A servo motor's stator stack is 75 mm long, made of 150 sheets 0.5 mm thick, and must not turn in its housing even if its shrink fit is lost. Twelve neighbouring sheets have to form a pocket for a 4 mm radial pin, whose tip stands 56.5 mm from the motor's axis on one tooth's centreline; along the axis the pin needs 1 mm of freedom each way. The housing is bored 120 mm and the eight-pole rotor measures 78.8 mm. There are twelve coils of 1.4 mm wire, laid by a flyer that needs open access to each tooth. Coil supports plug into the stack's two ends only, with pegs 4.9 × 2.3 mm and 3 mm long, 56.5 mm from the axis behind every tooth. Peak torque is 21.6 N m. One tool must also make the 138 plain sheets; 240,000 of the pocket sheets are needed a year.

Twelve sheets of 0.5 mm make a pocket 6 mm long, which gives the 4 mm pin its 1 mm each way. So each sheet only needs a notch as wide as the pin. Its floor lies 56.2 mm from the axis, 0.3 mm below the pin's tip.

The notch sits behind the middle of a tooth, where the flux parts to left and right and the iron is missed least. It takes the place of that tooth's peg hole, which does no harm, as pegs reach only the stack's ends.

The sheet is stamped from M400-50A. The plain sheets come from the same die, with the peg hole's punch let down there in place of the notch's.

For the flyer, the ring is sheared into twelve segments joined by eleven webs of 0.75 mm, so the stack opens into a chain. A groove at the twelfth joint takes the weld. The outside is 120.1 mm for the shrink fit, and the 80 mm bore leaves an air gap of 0.6 mm.

The model, in CadQuery:

```python
"""Keyed lamination. Twelve of them make the key pin's pocket, which the plain sheets close at both ends."""

import math
import cadquery as cq

KEY_PIN_D = 4
SHEET_T = 0.5
STATOR_OD, STATOR_BORE, SHRINK_FIT = 120, 80, 0.1  # shrunk in wet with epoxy: at 100 C the housing pulls on the bond with 2 MPa
NOTCH_DEEP = 3.8
TEETH, TOOTH_W, SLOT_IN, SLOT_OUT, SLOT_MOUTH, TIP_H, SLOT_R = 12, 11, 42.5, 52.3, 3, 1.3, 0.5
HINGE_WEB, RELIEF_L, RELIEF_W, SLIT = 0.75, 3.5, 1, 0.02  # the twelve segments are sheared apart, but for a web that bends
PEG_R = 56.5
PEG_W = 5
PEG_T = 2.4
TOOTH_PITCH = 360 / TEETH


def polar(radius, angle):
    return radius * math.cos(math.radians(angle)), radius * math.sin(math.radians(angle))


def around(radius, angles):
    """Places on a circle, each with its x axis pointing outwards."""
    return [cq.Location((*polar(radius, angle), 0), (0, 0, 1), angle) for angle in angles]


def slot_corners():
    """One slot, centred on +y; its mouth runs on into the bore."""
    half = math.radians(TOOTH_PITCH / 2)
    tip = math.sqrt((STATOR_BORE / 2) ** 2 - (SLOT_MOUTH / 2) ** 2)
    flank = [
        (TOOTH_W / 2 * math.cos(half) - y * math.sin(half), TOOTH_W / 2 * math.sin(half) + y * math.cos(half))
        for y in (SLOT_IN, SLOT_OUT)
    ]
    side = [(-SLOT_MOUTH / 2, tip - 1.5), (-SLOT_MOUTH / 2, tip + TIP_H), *flank]
    return [*side, (0, SLOT_OUT / math.cos(half)), *[(-x, y) for x, y in reversed(side)]]


NOTCH = [
    (KEY_PIN_D / 2, STATOR_OD / 2 + 0.8),
    (-KEY_PIN_D / 2, STATOR_OD / 2 + 0.8),
    (-KEY_PIN_D / 2, STATOR_OD / 2 - NOTCH_DEEP),
    (KEY_PIN_D / 2, STATOR_OD / 2 - NOTCH_DEEP),
]
TOOTH_ANGLES = [90 + TOOTH_PITCH * k for k in range(TEETH)]
SEAM_ANGLE, *HINGE_ANGLES = [angle + 180 + TOOTH_PITCH / 2 for angle in TOOTH_ANGLES]
RELIEF_R = (STATOR_OD + SHRINK_FIT - RELIEF_W) / 2 - HINGE_WEB
keyed = True

slot = (
    cq.Workplane("XY")
    .polyline(slot_corners())
    .close()
    .extrude(SHEET_T)
    .edges("|Z")
    .filter(lambda e: abs(e.Center().x) > SLOT_MOUTH)  # the four corners beside the teeth
    .fillet(SLOT_R)
)

# It is stamped in the round, not as two straight chains nested in the strip
lamination = (
    cq.Workplane("XY")
    .circle((STATOR_OD + SHRINK_FIT) / 2)
    .circle(STATOR_BORE / 2)
    .extrude(SHEET_T)
    .polarArray(0, TOOTH_PITCH / 2, 360, TEETH)
    .eachpoint(lambda loc: slot.val().moved(loc), combine="cut")
    .polarArray((RELIEF_R + SLOT_OUT) / 2, SEAM_ANGLE, 360, TEETH)
    .rect(RELIEF_R - SLOT_OUT, SLIT)
    .cutBlind(SHEET_T)
    .pushPoints(around(RELIEF_R, HINGE_ANGLES))
    .slot2D(RELIEF_L, RELIEF_W, 90)
    .cutBlind(SHEET_T)
    .pushPoints([polar(STATOR_OD / 2, SEAM_ANGLE)])  # the groove for the seam's weld
    .circle(RELIEF_L / 2)
    .cutBlind(SHEET_T)
    .pushPoints(around(PEG_R, TOOTH_ANGLES[1:] if keyed else TOOTH_ANGLES))
    .slot2D(PEG_W, PEG_T, 90)
    .cutBlind(SHEET_T)
)
if keyed:
    notch = cq.Workplane("XY").polyline(NOTCH).close().extrude(SHEET_T).edges("|Z and <Y").fillet(SLOT_R)
    lamination = lamination.cut(notch)

result = lamination
```
